Below a lobby robot's scanner slot, the front of its flared base needs a cover that shoes and suitcases will knock. Measured from the robot's axis and the floor, its outside has radius 264 at height 82, 228 at 150 and 188 at 218. It stands on a rim whose top is at 82, with 3.2 mm holes for screws from below at x ±125, 225 ahead. Side covers begin about 50 degrees from straight ahead at the foot and 45 at the top, and their edges reach 6 mm under this one, 1.7 below its surface. A plastic floor at height 215 reaches out to radius 183 and has screw pilots at radius 174, 10 degrees to each side. The scanner looks out at 229, so nothing, screw heads included, may rise above 222. The yearly need is 2,000.

This cover closes the gap between rim and slot, and its upper edge is also the slot's visible sill. PC-ABS takes knocks and paint, so I mould it with a 3 mm wall, drawn forward.

The sill is a shelf from the outer skin in to radius 166, which laps over the plastic floor. It rises 0.4 mm over its 22 mm of depth: that 1 degree lets both of its faces leave the mould. Two 3.2 mm holes take screws down into the floor's pilots.

At the foot, two lugs have 2.3 mm holes, 7.2 mm deep, for thread-forming screws from below; slides form them, as they stand across the draw. One rib at height 130 stiffens the wall between foot and sill. The side edges thin to 1.5 mm lips over the neighbours. Inside corners are rounded, 1.5 mm under the sill and 0.8 at the rib.

CAD program (CadQuery, mm):

```python
"""Skirt."""

import cadquery as cq
import math


def sin(degrees):
    return math.sin(math.radians(degrees))


def cos(degrees):
    return math.cos(math.radians(degrees))


def tan(degrees):
    return math.tan(math.radians(degrees))


def polar(r, az, z=0):
    return (r * sin(az), r * cos(az), z)


def ring_of(r, bearings, about=(0, 0)):
    return [(about[0] + r * sin(az), about[1] + r * cos(az)) for az in bearings]


WALL, SEAM = 3, 0.6
LAP = 6
LAP_DEPTH = 1.7
LAP_PLAY = 0.2
FOOT_Z = 82
SHOULDER_R = 102
SHOULDER_Z = 976
BELL = [(264, FOOT_Z), (256, 102), (98, 372), (SHOULDER_R, SHOULDER_Z)]  # corners of the outline (radius, height)
BELL_BLENDS = (100, 500)
FLANK = [(39, 60), (43, 160), (46, 240), (48, 320), (47, 400), (41, 500), (35.5, 600), (30, 690), (25, 760), (21, 800), (13, 823), (0, 830)]  # half angle, height
SLOT_Z = 218
SILL_R, SILL_RISE, SILL_SCREWS = 166, 0.4, ring_of(174, (10, -10))
LUG_R = 257
LUG_X = 125
LUG_DEPTH = 7.2
HOOP_Z = 130  # stiffening rib inside the cover
SPRUE_Z = 160  # inside the cover
SPRUE_D, SPRUE_STUB = 6, 0.4
PILOT, TAPPING_CLEAR = 2.3, 3.2  # for 2.9 thread-forming screws
CORNER_R, ROOT_R = WALL / 2, 0.8  # inside the mouldings: where walls meet, and at the roots of ribs and bosses
FLOOR_Z = SLOT_Z - WALL
LUG_Y = math.sqrt(LUG_R**2 - LUG_X**2)


def turned(profile, plane="XZ", origin=(0, 0, 0)):
    """A solid of revolution from a list of (radius, height)."""
    return cq.Workplane(plane, origin=origin).polyline(profile).close().revolve(360, (0, 0, 0), (0, 1, 0))


def bell_radius(z):
    """Radius of the bell's straight stretches at a height."""
    (r0, z0), (r1, z1) = next((a, b) for a, b in zip(BELL, BELL[1:]) if z <= b[1] or b is BELL[-1])
    return r0 + (r1 - r0) * (z - z0) / (z1 - z0)


def bell_section(inset=0):
    """Half the section of bell and column, so far inside the skin; it runs past both ends."""
    outline = [(bell_radius(55), 55), *BELL[1:-1], (bell_radius(1000), 1000)]
    corners = [(-inset, 55), *outline, (-inset, 1000)]
    section = cq.Face.makeFromWires(cq.Wire.makePolygon([cq.Vector(r, 0, z) for r, z in corners], close=True))
    for (_, z), blend in zip(BELL[1:], BELL_BLENDS):
        section = section.fillet2D(blend, [v for v in section.Vertices() if abs(v.Z - z) < 0.01])
    if inset:
        section = cq.Face.makeFromWires(section.outerWire().offset2D(-inset, "intersection")[0])
    return section


def skin_radius(z, inset=0):
    level = cq.Edge.makeLine(cq.Vector(0, 0, z), cq.Vector(300, 0, z))
    return max(v.X for v in level.intersect(bell_section(inset)).Vertices())


def bell(inset=0):
    section = bell_section(inset).outerWire()
    return cq.Workplane("XZ").add(section).toPending().revolve(360, (0, 0, 0), (0, 1, 0))


def running(lengths):
    """Running total of the lengths, from 0."""
    total = [0.0]
    for length in lengths:
        total.append(total[-1] + length)
    return total


def seam_line(rows, more):
    """A seam, moved out by so much, as a curve of (tangent of the half angle, height), and its rows' places on it."""
    runs = [math.hypot(100 * math.radians(b[0] - a[0]), b[1] - a[1]) for a, b in zip(rows, rows[1:])]
    grown = []
    for (angle, z), (a0, z0), (a1, z1) in zip(rows, [rows[0], *rows], [*rows[1:], (-rows[-2][0], rows[-2][1])]):
        along = cq.Vector(bell_radius(z) * math.radians(a1 - a0), z1 - z0).normalized()
        grown.append((angle + math.degrees(more * along.y / bell_radius(z)), z - more * along.x))
    return [(tan(angle), z) for angle, z in grown + [(-angle, z) for angle, z in grown[-2::-1]]], running(runs + runs[::-1])


def seam_outline(points, knots, step=1):
    """A closed outline: a spline in stretches of so many points, and a straight foot."""
    seam = cq.Edge.makeSpline(points, parameters=knots)
    ends = knots[::step]
    stretches = [seam.trim(a, b) for a, b in zip(ends, ends[1:])]
    return cq.Wire.assembleEdges([*stretches, cq.Edge.makeLine(points[-1], points[0])])


def flank_prism(more, side=-1):
    """A flank's outline, drawn along x, the way that it leaves its mould."""
    places, knots = seam_line(FLANK, more)
    seam = cq.Edge.makeSpline([cq.Vector(100 * slope, z) for slope, z in places], parameters=knots)
    spots = [seam.positionAt(0.5 * sin(90 * k / 30)) for k in range(31)]
    half = [(skin_radius(spot.y) * math.sin(math.atan(spot.x / 100)), spot.y) for spot in spots]
    points = [cq.Vector(0, y, z) for y, z in half + [(-y, z) for y, z in half[-2::-1]]]
    chords = running([(b - a).Length for a, b in zip(points, points[1:])])
    return cq.Solid.extrudeLinear(seam_outline(points, chords, 5), [], cq.Vector(side * 330, 0, 0))


def flank_wedge(more, side=-1):
    """The wedge, seen from the axis, that cuts a cover out of the skin: its seams stand square to the wall."""
    places, knots = seam_line(FLANK, more)
    outlines = [
        seam_outline([cq.Vector(side * reach, side * reach * slope, z) for slope, z in places], knots)
        for reach in (30, 330)
    ]
    return cq.Solid.makeLoft(outlines, True)


def slab(z0, z1, y0=-400, y1=400):
    return cq.Workplane("XY", origin=(0, y0, z0)).box(800, y1 - y0, z1 - z0, centered=(True, False, False))


def skin(z0, z1):
    """The wall of bell and column between two heights."""
    return bell().cut(bell(WALL)).intersect(slab(z0, z1))


def before_flanks(body):
    """Keeps what lies ahead of the flanks, less the room of their laps."""
    body = body.intersect(slab(0, 1100, SEAM / 2, 400))
    for side in (1, -1):
        body = body.cut(bell(LAP_DEPTH - LAP_PLAY).intersect(flank_wedge(LAP + 1, side)))
        body = body.cut(flank_prism(0, side))
        body = body.cut(flank_wedge(SEAM / 2, side))
    return body


def hoop(z, az, spread):
    """A drafted rib round the inside of a cover."""
    r = skin_radius(z)
    return (
        cq.Workplane(cq.Plane(origin=(0, 0, z), xDir=polar(1, az + spread), normal=polar(1, az + spread + 90)))
        .polyline([(r - 11, -0.6), (r + 4, -1), (r + 4, 1), (r - 11, 0.6)])
        .close()
        .revolve(2 * spread, (0, 0, 0), (0, 1, 0))
        .intersect(bell(WALL / 2))
    )


def foot(x):
    """A lug at the foot of the cover, for a screw from below."""
    length = 16
    spread = 2 * length * tan(1)
    return (
        cq.Workplane("XZ", origin=(x, LUG_Y - 3.2, FOOT_Z + 4.2))
        .rect(5.6, 8.4)
        .workplane(offset=-length)
        .rect(5.6 + spread, 8.4 + spread)
        .loft()
        .intersect(bell(WALL / 2))
        .intersect(slab(FOOT_Z, 100))
    )


def sprue_stub(z):
    """What a drill's point leaves of the sprue."""
    r = SPRUE_D / 2
    profile = [(0, WALL), (r, WALL), (r, -SPRUE_STUB - r * tan(31)), (0, -SPRUE_STUB)]
    return turned(profile, "XY", (0, skin_radius(z, WALL), z)).intersect(bell(WALL / 2))


def distance_to(x, y, z):
    spot = cq.Vertex.makeVertex(x, y, z)
    return lambda edge: edge.distance(spot)


skirt = skin(FOOT_Z, SLOT_Z)
edge = bell_radius(SLOT_Z)
skirt = skirt.union(turned([(SILL_R, FLOOR_Z + SILL_RISE), (edge, FLOOR_Z), (edge, SLOT_Z), (SILL_R, SLOT_Z + SILL_RISE)]))  # the slot's sill
skirt = skirt.edges("%CIRCLE").sort(distance_to(0, skin_radius(FLOOR_Z, WALL), FLOOR_Z))[:1].fillet(CORNER_R)
skirt = before_flanks(skirt)

skirt = skirt.union(hoop(HOOP_Z, 0, 36))
skirt = skirt.edges().sort(distance_to(0, skin_radius(HOOP_Z, WALL), HOOP_Z))[:2].fillet(ROOT_R)

for x in (LUG_X, -LUG_X):
    skirt = skirt.union(foot(x))
skirt = skirt.cut(
    cq.Workplane("XY", origin=(0, 0, FOOT_Z))
    .pushPoints([(LUG_X, LUG_Y), (-LUG_X, LUG_Y)])
    .circle(PILOT / 2)
    .extrude(LUG_DEPTH)
)
skirt = skirt.union(sprue_stub(SPRUE_Z))

skirt = skirt.cut(
    cq.Workplane("XY", origin=(0, 0, SLOT_Z + 1))
    .pushPoints(SILL_SCREWS)
    .circle(TAPPING_CLEAR / 2)
    .extrude(-(WALL + 1))
)

result = skirt
```
